- One of two crossing blades in one-handed snips for 1.2 mm galvanised sheet; 20,000 a year, used outdoors.
- Datum: main bolt axis. The jaw points to −x along the cut; z = 0 is the face that bears on the other blade.
- Other blade: its jaw lies below the cutting plane, z = 10. Closed, its edge curves from (−60, 11) to (−14.5, 16.3). It swings 14.8° away.
- Main bolt: 8.92 mm shank on which this blade turns; 13 mm head, 3.2 mm high, which must stay below z = 10.
- Tail: turns on a 5.9 mm bolt at (50.0, −40.6), in a 9 mm wide channel centred on z = 0. It passes a 22 mm spring coil centred at (26.9, −14.3), on the −y side.
- The strip below the cutting plane must be led over the joint.
- Worst load: 4.4 kN on the edge 25 mm from the bolt, 1.8 kN at the tail.

The jaw sits 10 mm above the bearing face while the tail is centred on it, so the blade is a cranked shape. I forge it in 42CrMo4 with 6° of draft and machine only the working faces.

- Edge: straight, at y = 10, so the tips cross by 1 mm. The bevel is 65°. Thirty-nine teeth, 0.25 mm deep, hold the sheet.
- Cutting face: leans 0.15° toward the other blade from x = −25, which keeps the edges pressed together.
- Throat: a groove of 3 mm radius rounds the jaw's root. I estimate this spot at its yield in the worst load, so it needs a test.
- Ramp: 38° to the cut, it lifts the lower strip over the joint.
- Bore: 9 mm, for 0.08 mm of running play. A spot face at z = 6 brings the bolt head's top to 9.2.
- Tail hub: faced to 8.6 mm, for 0.4 mm of side play.

The part in CadQuery (millimetres):

```python
"""Upper blade."""

from math import atan2, cos, degrees, hypot, radians, sin, tan
import cadquery as cq


def polar(r, angle):
    return r * cos(radians(angle)), r * sin(radians(angle))


PIVOT_X = 30.5  # main bolt to handle pivot
SPLAY = 4  # each handle's web against the tool's axis
PIN = (33.5, 10)  # tail bolt, in the handle's frame: origin at the handle pivot, x along the web
TAIL_X = PIVOT_X + PIN[0] * cos(radians(SPLAY)) - PIN[1] * sin(radians(SPLAY))
TAIL_Y = PIN[0] * sin(radians(SPLAY)) + PIN[1] * cos(radians(SPLAY))
PIN_HOLE = 6
OFFSET = 28
BOSS_T, TAIL_T = 7, 7
CUT_Z = 10  # cutting plane, beside the plane of the bosses
SET, SET_X = 0.15, -25  # each cutting face leans this many degrees into the other from here on; the jaws are drawn unsprung, and press with 100 to 140 N
MAIN_HOLE = 9
SEAT_D, SEAT_DEPTH = 15, 1  # spot face under the main bolt's head
DRAFT, PARTING, STOCK, EDGE_R = 6, 2, 1, 1.2  # forging
CRANK_OUT, CRANK_IN, CRANK_END = 16.5, 19, 24.5  # ramps from boss to tail
TAIL_R = 6.5  # tail ends
HUB_R, HUB_T = 5.8, 8.6  # each tail's hub is faced to turn in its channel with 0.4 of play
TAIL = [(14, -1, 10), (17.5, -11, 6), (33, -12.5, 30), (50, -TAIL_Y + TAIL_R - 2, 30), (TAIL_X + TAIL_R, -TAIL_Y + TAIL_R + 0.5, 6),
        (TAIL_X + TAIL_R, -TAIL_Y - TAIL_R, 6), (52.5, -TAIL_Y - TAIL_R + 0.3, 15), (44, -23, 20), (34, -25.3, 30), (11, -25.5, 6)]
UPPER_BOSS = [(-18.5, 2, 3), (6, 17, 3), (11.5, 7, 8)]  # its front wall runs straight on into the throat
RECESS = ((26.5, -18.5), (42, -17), 5.5, 0.6)  # panel in both faces of a tail: from, to, width, depth
UPPER_JAW = [(-65, 7.5, 2.5), (-12, 5.5, 20), (14.3, 6, 3), (14.3, 15, 10), (10, 28.7, 8), (-24, 28.7, 105), (-50, 22, 45)]
CROWN = [(-63, 11.3, 0), (-32, 17.5, 150), (8.5, 18.5, 10), (16.5, 8, 0)]  # back of the upper jaw, x and z
RISER_SKEW = 5  # the upper jaw's inner face falls back behind the edge
THROAT_X = -13
UPPER_FACE_Y = -15.5
UPPER_EDGE_Y, UPPER_BEVEL = 10, 65
RAMP_Y, RAMP_ANGLE, RAMP_L = 12.5, 38, 32  # behind the throat a ramp leads the cut strip over the joint
RELIEF_W, RELIEF = 14, 0.2  # beside the ramp the jaw stands back from the strip's edge
ROOT_R = 3  # a round groove, as deep as the relief, blends each jaw's root and lets the wheel run out
ROOT_OFF = 2  # the upper jaw's groove runs this far ahead of throat and ramp
TOOTH_X, TOOTH_PITCH, TOOTH_DEPTH, TOOTH_LONG, TEETH = -56, 1, 0.25, 2.5, 39  # serrations


def rounded(workplane, corners, inset=0):
    """A closed outline from corners (x, y, radius), moved inward by the inset."""
    points = [cq.Vector(x, y) for x, y, _ in corners]
    following = points[1:] + points[:1]
    area = sum(a.cross(b).z for a, b in zip(points, following))
    for i, (point, after) in enumerate(zip(points, following)):
        radius = corners[i][2]
        u = (point - points[i - 1]).normalized()
        v = (after - point).normalized()
        turn = u.cross(v).z
        length = radius * abs(turn) / (1 + u.dot(v))
        start, end = point - u * length, point + v * length
        if radius:
            inward = (v - u).normalized()
            centre = point + inward * hypot(radius, length)
            scale = 1 - (inset if turn * area > 0 else -inset) / radius
            start = centre + (start - centre) * scale
            end = centre + (end - centre) * scale
            middle = centre - inward * (radius * scale)
        workplane = workplane.lineTo(start.x, start.y) if i else workplane.moveTo(start.x, start.y)
        if radius:
            workplane = workplane.threePointArc((middle.x, middle.y), (end.x, end.y))
    return workplane.close()


def drafted(outline, up, down):
    """A forged body that narrows both ways from its parting at z = 0."""
    sections = [rounded(cq.Workplane("XY", origin=(0, 0, z)), outline, abs(z) * tan(radians(DRAFT))).val()
                for z in (-down, 0, up)]
    return cq.Workplane(obj=cq.Solid.makeLoft(sections, True))


def rim(part, *ways):
    """The edges between a forging's drafted walls and its faces that look up (1) or down (-1)."""
    walls = [f for f in part.faces().vals() if abs(f.normalAt().z) < 0.3]
    faces = [f for f in part.faces().vals() if any(f.normalAt().z * way > 0.3 for way in ways)]
    borders = [e for f in faces for e in f.Edges()]
    return part.newObject([e for f in walls for e in f.Edges() if any(e.isSame(b) for b in borders)])


def shank(boss):
    """Boss and cranked tail as forged, in the tool's frame, the outer face up."""
    crank = (
        rounded(cq.Workplane("XZ", origin=(0, 60, 0)),
                [(-40, BOSS_T, 0), (CRANK_OUT, BOSS_T, 2), (CRANK_END, TAIL_T / 2, 3), (80, TAIL_T / 2, 0),
                 (80, -TAIL_T / 2, 0), (CRANK_END, -TAIL_T / 2, 3), (CRANK_IN, -STOCK, 3), (-40, -STOCK, 0)])
        .extrude(120)
        .rotate((0, 0, 0), (0, 0, 1), -OFFSET)
    )
    part = drafted(TAIL + boss, BOSS_T, BOSS_T).translate((0, 0, PARTING)).intersect(crank)
    part = rim(part, 1, -1).fillet(EDGE_R)

    (x0, y0), (x1, y1), width, depth = RECESS
    recess = (
        cq.Workplane("XY", origin=((x0 + x1) / 2, (y0 + y1) / 2, TAIL_T / 2 - depth))
        .slot2D(hypot(x1 - x0, y1 - y0) + width - depth, width - depth, degrees(atan2(y1 - y0, x1 - x0)))
        .extrude(2 * depth, taper=-30)
    )
    part = part.cut(recess).cut(recess.mirror("XY"))

    for way in (1, -1):
        hub = (
            cq.Workplane(cq.Plane((TAIL_X, -TAIL_Y, PARTING), (1, 0, 0), (0, 0, way)))
            .circle(HUB_R)
            .extrude(HUB_T / 2 + STOCK - way * PARTING, taper=DRAFT)
        )
        part = part.union(hub)
    return part


def tail_eye():
    """What is machined off a tail's hub: both faces and the bore."""
    face = cq.Workplane("XY", origin=(TAIL_X, -TAIL_Y, HUB_T / 2)).circle(TAIL_R).extrude(2 * STOCK)
    bore = cq.Workplane("XY", origin=(TAIL_X, -TAIL_Y, -HUB_T / 2)).circle(PIN_HOLE / 2).extrude(HUB_T)
    return face.union(face.mirror("XY")).union(bore)


def upper_forging():
    """The upper blade with its stock, before the jaw's underside is sunk."""
    jaw = drafted(UPPER_JAW, 17, PARTING + STOCK).translate((0, 0, PARTING))
    jaw = jaw.cut(rounded(cq.Workplane("XZ"), CROWN + [(17, 25, 0), (-63, 25, 0)]).extrude(40, both=True))
    jaw = rim(jaw, 1).fillet(EDGE_R)
    run = 1 / tan(radians(UPPER_BEVEL))
    riser = (
        rounded(cq.Workplane("YZ"),
                [(-15, BOSS_T, 0), ((BOSS_T - CUT_Z) * run, BOSS_T, 4), (12 * run, CUT_Z + 12, 0), (-15, CUT_Z + 12, 0)])
        .extrude(60, both=True)
        .rotate((0, 0, 0), (0, 0, 1), RISER_SKEW)
        .translate((THROAT_X, UPPER_EDGE_Y, 0))
    )
    return jaw.cut(riser).union(shank(UPPER_BOSS).rotate((0, 0, 0), (0, 0, 1), -OFFSET))


RAMP = cq.Location((THROAT_X, RAMP_Y, CUT_Z), (0, 0, 1), RAMP_ANGLE)  # x up the ramp


def upper_hollow():
    """The room under the upper jaw, where the lower jaw and the cut strip pass."""
    top = CUT_Z - STOCK
    sections = [rounded(cq.Workplane("XY", origin=(0, 0, z)), [(x, -70, 0), (90, -70, 0), (90, y, 0), (x, y, 5)]).val()
                for z, x, y in ((-5, THROAT_X + 2.5, 9), (top, THROAT_X + 0.3, 23))]
    before_ramp = (
        cq.Workplane(cq.Plane(RAMP * cq.Location((0, -RELIEF, 0), (1, 0, 0), -DRAFT)))
        .center(0, -100)
        .box(400, 200, 400)
    )
    keel = cq.Workplane(obj=cq.Solid.makeLoft(sections)).intersect(before_ramp)
    return cq.Workplane("XY", origin=(-80, -65, -5)).box(160, 110, top + 5, centered=False).cut(keel)


UPPER_SET = cq.Location((SET_X, 0, CUT_Z), (0, 1, 0), -SET)  # the cutting face
BEVEL_PLANE = cq.Location((0, UPPER_EDGE_Y, CUT_Z), (1, 0, 0), UPPER_BEVEL)  # x along the edge, y up the bevel
UPPER_ROOT_X = THROAT_X - ROOT_OFF
ROOT_BEND = cq.Vector(UPPER_ROOT_X, RAMP_Y + ROOT_OFF * tan(radians(45 - RAMP_ANGLE / 2)))
UPPER_ROOT = [cq.Vector(UPPER_ROOT_X, 0), ROOT_BEND, ROOT_BEND + cq.Vector(*polar(RAMP_L, RAMP_ANGLE))]


def groove(path, floor):
    """A round-bottomed groove along straight runs, open downward."""
    cut = cq.Workplane("XY")
    for start, end in zip(path, path[1:]):
        run = (
            cq.Workplane(cq.Plane((start.x, start.y, floor), (0, 0, -1), (end - start).toTuple()))
            .center(CUT_Z, 0)
            .slot2D(2 * CUT_Z, 2 * ROOT_R)
            .extrude((end - start).Length)
        )
        cut = cut.union(run)
    for bend in path[1:-1]:
        plane = cq.Plane((bend.x, bend.y, floor - ROOT_R), (-1, 0, 0), (0, 0, -1))
        cut = cut.union(cq.Workplane(plane).sphere(ROOT_R))
        cut = cut.union(cq.Workplane(plane).circle(ROOT_R).extrude(CUT_Z))
    return cut


blade = upper_forging().cut(upper_hollow())

# bearing face
blade = blade.cut(cq.Workplane("XY", origin=(-25, UPPER_FACE_Y, -5)).box(50, 40, 5, centered=False))

# cutting face
blade = blade.cut(
    cq.Workplane(cq.Plane(UPPER_SET * cq.Location((UPPER_ROOT_X - SET_X, 0, 0))))
    .center(-30, 0)
    .rect(60, 80)
    .extrude(-20)
)
blade = blade.cut(
    cq.Workplane(cq.Plane(RAMP * cq.Location((RAMP_L / 2, ROOT_OFF + RELIEF_W / 2, RELIEF))))
    .slot2D(RAMP_L + RELIEF_W, RELIEF_W)
    .extrude(-2 * STOCK)
)
blade = blade.cut(groove(UPPER_ROOT, CUT_Z + RELIEF))
blade = blade.cut(
    cq.Workplane(cq.Plane(BEVEL_PLANE * cq.Location((THROAT_X, 0, 0))))
    .center(-30, 0)
    .rect(60, 30)
    .extrude(10)
)

teeth = (
    cq.Sketch()
    .push([(i * TOOTH_PITCH, 0) for i in range(TEETH)])
    .polygon([(0, 0), (0.45, 0.45), (-0.45, 0.45), (0, 0)])
)
tooth_plane = BEVEL_PLANE * cq.Location((TOOTH_X, 0, -TOOTH_DEPTH), (1, 0, 0), 90 + degrees(atan2(TOOTH_DEPTH, TOOTH_LONG)))
blade = blade.cut(cq.Workplane(cq.Plane(tooth_plane)).placeSketch(teeth).extrude(TOOTH_LONG + 1, both=True))

blade = blade.cut(cq.Workplane("XY", origin=(0, 0, -50)).circle(MAIN_HOLE / 2).extrude(100))
blade = blade.cut(cq.Workplane("XY", origin=(0, 0, BOSS_T - SEAT_DEPTH)).circle(SEAT_D / 2).extrude(4 * SEAT_DEPTH))
blade = blade.cut(tail_eye().rotate((0, 0, 0), (0, 0, 1), -OFFSET))

result = blade
```
